This part closes the gear case of a four-wheeled toy robot from above and holds its motors; 100,000 are needed a year. Heights count from the axle plane, the rest from the robot's vertical axis (x left, y back). Below lies the chassis, 71 mm square with corners at radius 43.9, with a 4.6 mm boss 1.2 high at (-17.5, -28.8) and at each quarter turn. Each of four drives has a 3 mm axle borne at 13.2–15.2 (2.9 mm there) and 32.9–35.5 out, a 2 mm pin 12.85 beside it, gears of 10.4 radius, a wheel of 24.5 radius from 37 out, and an upright 20 × 15 mm motor 20 out, its face 13.8 up, with a 6 mm nose. A 14.5 mm cell with pad reaches 42 up on the axis. A deck lies 38.8 up, screwed at (16, -16) and (-16, 16). A 7.8 mm square connector at (16.3, 16.3) and a 6.7 × 12.7 mm switch at (-16.9, -18.4) drop in from above; the connector's two 1.3 mm leads leave backward, just under the deck. A 2.3 mm screw in each chassis boss holds the cover down, and four more pass up through chassis and cover at (±28.5, ±28.5) into the body, which stands on the cover's corners 4 up and has arches of 27 mm radius about the axles. Water may drip on the cover. A fall can push an axle up with 250 N at its outer bearing.

So many seats must agree with each other that I make them in one ABS moulding, with walls of 1.3 mm. The underside carries the upper halves of the axle and pin seats. At the outer bearing, 250 N on 3 × 2.5 mm is 33 MPa, close to what ABS takes, so the seat runs through the full wall.

Sockets of 4.75 mm over the chassis bosses locate the cover. Each motor stands in a pocket 4.5 mm deep with 0.2 mm of play, and a 6.1 mm hole centres its nose. The cell's tower narrows toward its closed top, which gives the core its draft.

Arch liners of 25.65 mm inner radius clear the wheels by about 1 mm and keep floor dirt out. Against water, a kerb 1.5 mm high surrounds the switch, and a chimney round the connector rises to the deck. At the corners a band overlaps the chassis rim by 1.2 mm, so drips run off outside the joint there.

The part in CadQuery (millimetres):

```python
"""Gear cover. Here z counts from the floor, so the axle plane lies at AXLE_Z = 24.5."""

import cadquery as cq
from math import cos, radians, sin, sqrt, tan

WALL = 1.3
SHELL = 1.2  # arch liners, and the walls round cell, switch and connector
DRAFT = 1
RIB_DRAFT = 0.6
GAP = 0.1
PILOT_D = 1.8
CLEAR_D = 2.5
BOSS_D = 4.6
WELL_D = 4.9
LEAD_IN = 0.5
WHEEL_R = 24.5
AXLE_Z = WHEEL_R
GEAR_CENTRES = 12.85
AXLE_D = 3
AXLE_END_D = 2.9
AXLE_FROM = 13.2
RUN = 0.15
GEAR_PIN_D, GEAR_PIN_L, GEAR_PIN_FROM = 2, 12, 22.5
INNER_SEAT, PIN_SEAT, OUTER_SEAT = (13.15, 15.15), (21.4, 24), 32.9
THRUST_WEB = 1.6  # from the inner seat to the cell bay; the axle's end bears on it before the crown gear is touched
CROWN_PLAY = 0.05
MOTOR_AT, MOTOR_D, MOTOR_FLATS, MOTOR_L = 20, 20, 15, 25  # motor size 130
MOTOR_NOSE = (6, 1.6)
MOTOR_POCKET = 4.5
CASE = 35.5
CASE_R = 43.9
BAND_R, BAND_Z = 45.3, (23.3, 28.5)
CORNER_SCREW = 28.5
NICHE = 25.2
COVER_Z = 38.3
COVER_SCREW, COVER_PILOT = (-17.5, -28.8), 1.2  # each screw's boss rises into the cover and locates it
ARCH_R, ARCH_KNEE, ARCH_LEAN = 27, 19, 2
LINER_R = ARCH_R - 0.15
CELL_D, CELL_L, CELL_Z, BAY_D = 14.5, 52, 12.5, 15.2  # lithium cell 14500 with its protection
PAD_T = 3
PAD_SQUEEZE = 1
PLUG_AT = (16.3, 16.3)
PLUG_WELL = 8.6
LEAD_NOTCH = (2.9, 1.2)
SWITCH_AT = (-16.9, -18.4)
SWITCH_SIZE = (6.7, 12.7, 6.4)
KERB = 1.5
POST = 16
DECK_Z = COVER_Z + MOTOR_L


def slope(angle):
    return tan(radians(angle))


def polar(r, angle):
    return r * cos(radians(angle)), r * sin(radians(angle))


def both_sides(half):
    """The closed outline of which half lies at +x."""
    return half + [(-x, y) for x, y in reversed(half) if x]


def at(place, part):
    return part.translate((place[0], place[1], 0))


def all_round(*parts):
    """The parts of the front drive, repeated for all four drives."""
    return cq.Workplane().newObject(
        [part.rotate((0, 0, 0), (0, 0, 1), 90 * i).val() for part in parts for i in range(4)]
    )


def turned(*corners):
    """A solid of revolution about z through corners (radius, z)."""
    return cq.Workplane("XZ").polyline(corners).close().revolve(360, (0, 0, 0), (0, 1, 0))


def pin(d, z0, z1):
    return cq.Workplane("XY", origin=(0, 0, z0)).circle(d / 2).extrude(z1 - z0)


def boss(d, tip, root, draft=RIB_DRAFT):
    """A boss or core pin: d across at its tip, thicker toward its root."""
    return turned((0, tip), (d / 2, tip), (d / 2 + abs(root - tip) * slope(draft), root), (0, root))


def pilot(mouth, floor):
    """The hole for a tapping screw, PILOT_D across at half depth."""
    return boss(PILOT_D - abs(mouth - floor) * slope(RIB_DRAFT), floor, mouth)


def rib(x, y, tip, root, draft=RIB_DRAFT):
    """A rib that spans x and y (from, to) at its tip, thicker toward its root."""
    more = abs(root - tip) * slope(draft)
    (x0, x1), (y0, y1) = sorted(x), sorted(y)
    return (
        cq.Workplane("XY", origin=((x0 + x1) / 2, (y0 + y1) / 2, root))
        .rect(x1 - x0 + 2 * more, y1 - y0 + 2 * more)
        .extrude(tip - root, taper=draft)
    )


def funnel(x, y, throat, mouth):
    """The lead-in of an oblong hole that spans x and y at height throat."""
    return rib(x, y, throat, mouth, 35)


def block(x, y, z):
    return rib(x, y, z[1], z[0], 0)


def about(size):
    return -size / 2, size / 2


CROWN_FROM = INNER_SEAT[1] + CROWN_PLAY


def along_axle(x=0.0, out=0.0):
    """A workplane on the front drive's axle, or beside it, with z pointing outward."""
    return cq.Workplane("XZ", origin=(x, -out, AXLE_Z))


def seat_ribs(root):
    """The ribs that carry one drive's axle and gear pin, and the web that takes a knock on its wheel."""
    spans = [(0, INNER_SEAT), (GEAR_CENTRES, PIN_SEAT), (0, (OUTER_SEAT, CASE - 1)), (GEAR_CENTRES, (OUTER_SEAT, CASE - 1))]
    web = rib(about(THRUST_WEB), (-BAY_D / 2 - 0.5, -INNER_SEAT[0] - 0.5), AXLE_Z, root)
    return [web, *(rib((x - 2.7, x + 2.7), (-a, -b), AXLE_Z, root) for x, (a, b) in spans)]


def seats():
    spans = [
        (0, AXLE_END_D + RUN, AXLE_FROM - GAP, CROWN_FROM + 0.2),
        (0, AXLE_D + RUN, OUTER_SEAT - 0.5, CASE + 1),
        (GEAR_CENTRES, GEAR_PIN_D + 0.05, GEAR_PIN_FROM - GAP, GEAR_PIN_FROM + GEAR_PIN_L + GAP),
    ]
    return [along_axle(x, a).circle(d / 2).extrude(b - a) for x, d, a, b in spans]


def plug_well(more, tip, root):
    return at(PLUG_AT, rib(about(PLUG_WELL + 2 * more), about(PLUG_WELL + 2 * more), tip, root))


def switch_well(more, tip, root):
    return at(SWITCH_AT, rib(*(about(size + 2 * more) for size in SWITCH_SIZE[:2]), tip, root))


def arch(plane, r):
    """A wheel arch about the axle: a round top, straight shoulders and upright legs."""
    knee = polar(r / cos(radians(ARCH_KNEE)), ARCH_KNEE)
    shoulder = polar(r, 2 * ARCH_KNEE)
    foot = (knee[0] + (knee[1] + 6) * slope(ARCH_LEAN), -6)
    return plane.polyline(both_sides([shoulder, knee, foot])).threePointArc((0, r), shoulder).close()


def liner(r, start):
    """An arch liner's outside or inside, from start outward; its back leans for draft."""
    return (
        arch(along_axle(0, start), r)
        .extrude(CASE + 14 - start)
        .rotate((0, -CASE, AXLE_Z), (1, -CASE, AXLE_Z), RIB_DRAFT)
    )


def cover_room(inset):
    """The gear cover's hood, inset from its outside."""
    width = 2 * (CASE - inset - GAP)
    niche = rib((NICHE - inset, 50), (NICHE - inset, 50), BAND_Z[1] - inset, COVER_Z + 1, DRAFT)
    return (
        cq.Workplane("XY", origin=(0, 0, AXLE_Z))
        .rect(width, width)
        .extrude(COVER_Z - inset - AXLE_Z, taper=DRAFT)
        .cut(all_round(niche))
        .intersect(boss(2 * (BAND_R - inset) - 0.5, COVER_Z + 1, BAND_Z[0]))
    )


def motor_block(more, root, tip, draft=DRAFT):
    """The motor's outline, widened by more at height root and narrowing toward tip."""
    r, y = MOTOR_D / 2 + more, MOTOR_FLATS / 2 + more
    x = sqrt(r**2 - y**2)
    return (
        cq.Workplane("XY", origin=(0, 0, root))
        .moveTo(-x, -y)
        .lineTo(x, -y)
        .threePointArc((r, 0), (x, y))
        .lineTo(-x, y)
        .threePointArc((-r, 0), (-x, -y))
        .close()
        .extrude(tip - root, taper=draft)
    )


under, tower, rim = COVER_Z - WALL, CELL_Z + CELL_L + PAD_T - PAD_SQUEEZE, COVER_Z + MOTOR_POCKET
nose, socket, pilot_top = (MOTOR_NOSE[0] + GAP) / 2, (BOSS_D + RUN) / 2, AXLE_Z + COVER_PILOT

pocket = (
    motor_block(1.45, COVER_Z, rim)
    .cut(motor_block(0.2, rim, COVER_Z))
    .cut(motor_block(0.2 + LEAD_IN, rim, rim - 1, 30))
    .cut(rib(about(13), (5, 10), COVER_Z, rim, DRAFT))
)

room = (
    cover_room(WALL)
    .cut(all_round(*seat_ribs(under)))
    .cut(all_round(at(COVER_SCREW, boss(WELL_D + 2.2, AXLE_Z, under))))
    .cut(all_round(at((CORNER_SCREW, CORNER_SCREW), boss(BOSS_D + 0.4, AXLE_Z, under))))
    .cut(boss(BAY_D + 2 * SHELL, AXLE_Z, under))
    .cut(plug_well(SHELL, AXLE_Z, under))
    .cut(switch_well(SHELL + 2 * GAP, AXLE_Z, under))
)

cover = (
    pin(2 * BAND_R + 2, *BAND_Z)
    .union(cover_room(0))
    .union(all_round(liner(LINER_R, CASE - WALL)))
    .cut(all_round(liner(LINER_R - SHELL, CASE)))
    .intersect(turned((0, BAND_Z[0]), (BAND_R, BAND_Z[0]), (BAND_R - 30 * slope(RIB_DRAFT), BAND_Z[0] + 30), (0, BAND_Z[0] + 30)))
    .cut(pin(2 * (CASE_R + 0.15), BAND_Z[0], AXLE_Z))
    .cut(room)
    .union(boss(BAY_D + 2.1, tower + SHELL, under + 0.5))
    .cut(turned((0, AXLE_Z), (BAY_D / 2 + 0.1, AXLE_Z), (CELL_D / 2 + 0.07, tower), (0, tower)))
)

nose_hole = turned((0, under), (nose, under), (nose, COVER_Z - LEAD_IN), (nose + LEAD_IN, COVER_Z), (0, COVER_Z))
screw_socket = turned((0, AXLE_Z), (socket + 0.3, AXLE_Z), (socket, AXLE_Z + 0.4), (socket, pilot_top), (0, pilot_top))
cover = (
    cover.union(all_round(at((0, -MOTOR_AT), pocket)))
    .cut(all_round(at((0, -MOTOR_AT), nose_hole)))
    .cut(all_round(*seats()))
    .cut(all_round(at(COVER_SCREW, boss(WELL_D, pilot_top + 1.5, COVER_Z))))
    .cut(all_round(at(COVER_SCREW, screw_socket)))
)
for place in (COVER_SCREW, (CORNER_SCREW, CORNER_SCREW)):
    cover = cover.cut(all_round(at(place, pin(CLEAR_D, AXLE_Z, BAND_Z[1]))))

for place in ((POST, -POST), (-POST, POST)):  # hollow posts for the motor deck
    cover = (
        cover.union(at(place, boss(BOSS_D + 0.2, DECK_Z, under + 0.5)))
        .cut(at(place, boss(2.6, DECK_Z - 8, under)))
        .cut(at(place, pilot(DECK_Z, DECK_Z - 6.8)))
    )

# Switch and battery connector drop into their wells once the cover is on; kerb and chimney keep water out of them
cover = (
    cover.union(switch_well(SHELL + 0.35, COVER_Z + KERB, COVER_Z))
    .union(plug_well(SHELL + 0.4, DECK_Z, COVER_Z))
    .cut(switch_well(2 * GAP, AXLE_Z, COVER_Z + KERB))
    .cut(plug_well(0, AXLE_Z, DECK_Z))
    .cut(at(SWITCH_AT, funnel(*(about(size + 0.6) for size in SWITCH_SIZE[:2]), COVER_Z + KERB - 0.6, COVER_Z + KERB)))
    .cut(at(PLUG_AT, block(about(LEAD_NOTCH[0]), (0, PLUG_WELL), (DECK_Z - LEAD_NOTCH[1], DECK_Z))))
)

result = cover
```
